- Outer body of a fluid-filled rotary knee damper; it belongs to the thigh.
- Datum: knee axis, at mid-width.
- Above: a prosthetic socket with four M8 set screws. The dome's base lies 31 mm above the axis.
- Inside: 39 steel rings, 48.1 mm across and 0.3 mm thick, each with twelve round teeth of 1.4 mm radius centred 23.9 mm out. They lie within 12.35 mm of mid-width and pass 60 Nm to the housing.
- On each side, a lip seal 51 mm outside rubs on the housing 14 to 17 mm from mid-width. Beyond it sits a bearing, 45 × 55 × 6, with its outer face at 24.5 mm.
- Below: the shank's rubber bumpers, 24 mm ahead of and behind the axis, with their tops 34 mm below it. They must meet the housing at 0 and 100 degrees of bend.
- A sensor lever is screwed to the front. The fluid is filled from outside.
- Load along the leg 500 N. Four a year.

Torque, payload, seals and stops all meet here, so I mill one body from 7075 and leave no joint between drum and pyramid.

The drum is 49 mm wide with a radius of 31 mm, which leaves 3.5 mm round the bearings, or 2.6 mm beside a small hole through the upper rear corner. Its bore steps outward from the middle: 48.4 mm for the rings, 51 mm for the seals and 55.02 mm for the bearings. Each side can so be cut from its own face. The bearings slide in and are set in retaining compound, since a press fit would squeeze such thin rings.

Twelve 3 mm grooves hold the teeth. Each takes 60 000 / (23.9 × 12) = 209 N, spread over 39 rings. They are drilled before the drum is opened, while the drill has metal all round. The seal bores are hard-anodised and lapped, because bare aluminium would wear under the lips.

A flat nose 34 mm below the axis meets the front bumper in extension. A flat heel, also 34 mm from the axis but turned by 100 degrees, meets the rear one. The nose also carries an M4 filling port and the lever's M3 threads.

The model, in CadQuery:

```python
"""Knee housing. The damper's outer spline. Its nose meets the front bumper in extension, and its square heel the rear one in full flexion. The lip seals run on its hard coat."""

import math
import cadquery as cq

KNEE_RANGE = (0, 100)
PITCH = {2.5: 0.45, 3: 0.5, 4: 0.7, 5: 0.8, 6: 1, 8: 1.25}
PYRAMID_NECK, PYRAMID_HEIGHT, PYRAMID_FLANK, PYRAMID_ROOT = 11.5, 11, 14, 2.5  # prosthetic pyramid for four M8 set screws
DOME_R, DOME_RIM_D, DOME_HEIGHT, DOME_CENTRE = 25, 38, 6, -14.7  # its dome, above the face that it stands on
BLADES, BLADE_GAP, BLADE_T = 77, 0.02, 0.3
GROOVES, GROOVE_D, GROOVE_R = 12, 3, 23.9
STACK_Y = (BLADES * BLADE_T + (BLADES + 3) * BLADE_GAP) / 2
SEAL = (47.6, 51, 2.5)
KNEE_BEARING, KNEE_R, KNEE_Y, DRUM_BORE = (45, 55, 6, 47.5, 51), 31, 24.5, 48.4  # thin ball bearing 6709
KNEE_SEAT = KNEE_BEARING[1] + 0.02  # the thin ring slides in, and is set in retaining compound
NOSE_X, NOSE_Z, LEVER_SCREW_Y, LEVER_SCREW_Z = -34, -34, 15.5, 5
BROW_W, BROW_R, BROW_ANGLE = 22, 31, 25  # the recess between the two ribs on the housing's front


def sin(a):
    return math.sin(math.radians(a))


def cos(a):
    return math.cos(math.radians(a))


def tan(a):
    return math.tan(math.radians(a))


def wrap(*circles):
    """An outline in XZ that runs anticlockwise round circles (x, z, radius); a radius of 0 is a sharp corner."""
    ways = [math.degrees(math.atan2(b[1] - a[1], b[0] - a[0]) + math.asin((a[2] - b[2]) / math.dist(a[:2], b[:2]))) - 90 for a, b in zip(circles, circles[1:] + circles[:1])]
    outline = cq.Workplane("XZ")
    for k, (x, y, r) in enumerate(circles):
        start = ways[k - 1]
        turn = (ways[k] - start) % 360
        first, middle, last = ((x + r * cos(start + f * turn), y + r * sin(start + f * turn)) for f in (0, 0.5, 1))
        outline = outline.lineTo(*first) if k else outline.moveTo(*first)
        if r:
            outline = outline.threePointArc(middle, last)
    return outline.close()


def dome_point(r):
    return r, DOME_CENTRE + math.sqrt(DOME_R ** 2 - r ** 2)


def pyramid():
    """The dome and the undercut pyramid of a prosthetic connector; a radius blends the two."""
    flat = math.sqrt(DOME_R ** 2 - (DOME_HEIGHT - DOME_CENTRE) ** 2)
    neck, top = PYRAMID_NECK / 2, PYRAMID_NECK / 2 + PYRAMID_HEIGHT * tan(PYRAMID_FLANK)
    half = [(top + 1, 0), (top + 1, DOME_HEIGHT), (neck, DOME_HEIGHT), (top, DOME_HEIGHT + PYRAMID_HEIGHT)]
    flanks = (
        cq.Workplane("XZ")
        .polyline(half + [(-x, z) for x, z in reversed(half)])
        .close()
        .extrude(DOME_R, both=True)
        .edges("|Y")
        .edges(cq.selectors.BoxSelector((-neck - 0.1, -1, DOME_HEIGHT - 0.1), (neck + 0.1, 1, DOME_HEIGHT + 0.1)))
        .fillet(PYRAMID_ROOT)
    )
    dome = (
        cq.Workplane("XZ")
        .moveTo(0, 0)
        .lineTo(DOME_RIM_D / 2, 0)
        .lineTo(*dome_point(DOME_RIM_D / 2))
        .threePointArc(dome_point(flat + 2), (flat, DOME_HEIGHT))
        .lineTo(0, DOME_HEIGHT)
        .close()
        .revolve(360, (0, 0), (0, 1))
    )
    return dome.union(flanks.intersect(flanks.rotate((0, 0, 0), (0, 0, 1), 90)))


KNEE_CORNER, KNEE_HEEL = (-20.5, KNEE_R - 8, 8), 20

bent, seat = KNEE_RANGE[1], KNEE_Y - KNEE_BEARING[2]
heel = lambda z: (-NOSE_Z / sin(bent) + z / tan(bent), z)

housing = wrap(
    (NOSE_X + 1, NOSE_Z + 1, 1),
    (-17, NOSE_Z, 0),
    (0, 0, KNEE_R),
    (*heel(KNEE_HEEL), 0),
    (*heel(KNEE_R), 0),
    KNEE_CORNER,
    (NOSE_X + 8, 9, 8),
).extrude(KNEE_Y, both=True)

brow = (
    cq.Workplane("XY")
    .box(BROW_R, BROW_W, 2 * KNEE_R)
    .translate((-1.5 * BROW_R, 0, 0))
    .rotate((0, 0, 0), (0, 1, 0), BROW_ANGLE)
)
housing = housing.cut(brow).union(pyramid().translate((0, 0, KNEE_R)))

# drum bore, seal and bearing seats
half = [
    (DRUM_BORE / 2, STACK_Y - 0.3),
    (DRUM_BORE / 2 + 0.3, STACK_Y),
    (SEAL[1] / 2, STACK_Y),
    (SEAL[1] / 2, seat - 0.4),
    (SEAL[1] / 2 + 0.4, seat),
    (KNEE_SEAT / 2, seat),
    (KNEE_SEAT / 2, KNEE_Y - 0.4),
    (KNEE_SEAT / 2 + 0.4, KNEE_Y),
    (0, KNEE_Y),
]
bore = (
    cq.Workplane("XY")
    .polyline(half + [(r, -y) for r, y in reversed(half)])
    .close()
    .revolve(360, (0, 0), (0, 1))
)
grooves = (
    cq.Workplane("XZ")
    .polarArray(GROOVE_R, 15, 360, GROOVES)
    .circle(GROOVE_D / 2)
    .extrude(STACK_Y, both=True)
)
housing = housing.cut(bore).cut(grooves)

# cross holes
cross_holes = (
    cq.Workplane("XZ")
    .moveTo(NOSE_X + 8, NOSE_Z + 8)
    .circle(10 / 2)
    .moveTo(23, 24.5)
    .circle(7 / 2)
    .extrude(KNEE_Y, both=True)
)

# threads at their major diameter, blind holes with the drill's point
nose = cq.Workplane("YZ", origin=(NOSE_X, 0, 0))
nose_hole = nose.moveTo(0, -14).circle(4 / 2).extrude(15.5)
drill_r, tap_depth = (3 - PITCH[3]) / 2, 5.8
drill_depth = tap_depth + 2 * PITCH[3]
lever_screw = (
    cq.Workplane("XZ")
    .polyline([
        (0, 0),
        (3 / 2, 0),
        (3 / 2, tap_depth),
        (drill_r, tap_depth),
        (drill_r, drill_depth),
        (0, drill_depth + drill_r / tan(59)),
    ])
    .close()
    .revolve(360, (0, 0), (0, 1))
    .val()
)
lever_holes = nose.rarray(2 * LEVER_SCREW_Y, 2 * LEVER_SCREW_Z, 2, 2).eachpoint(lambda loc: lever_screw.moved(loc), True)

result = housing.cut(cross_holes).cut(nose_hole).cut(lever_holes)
```
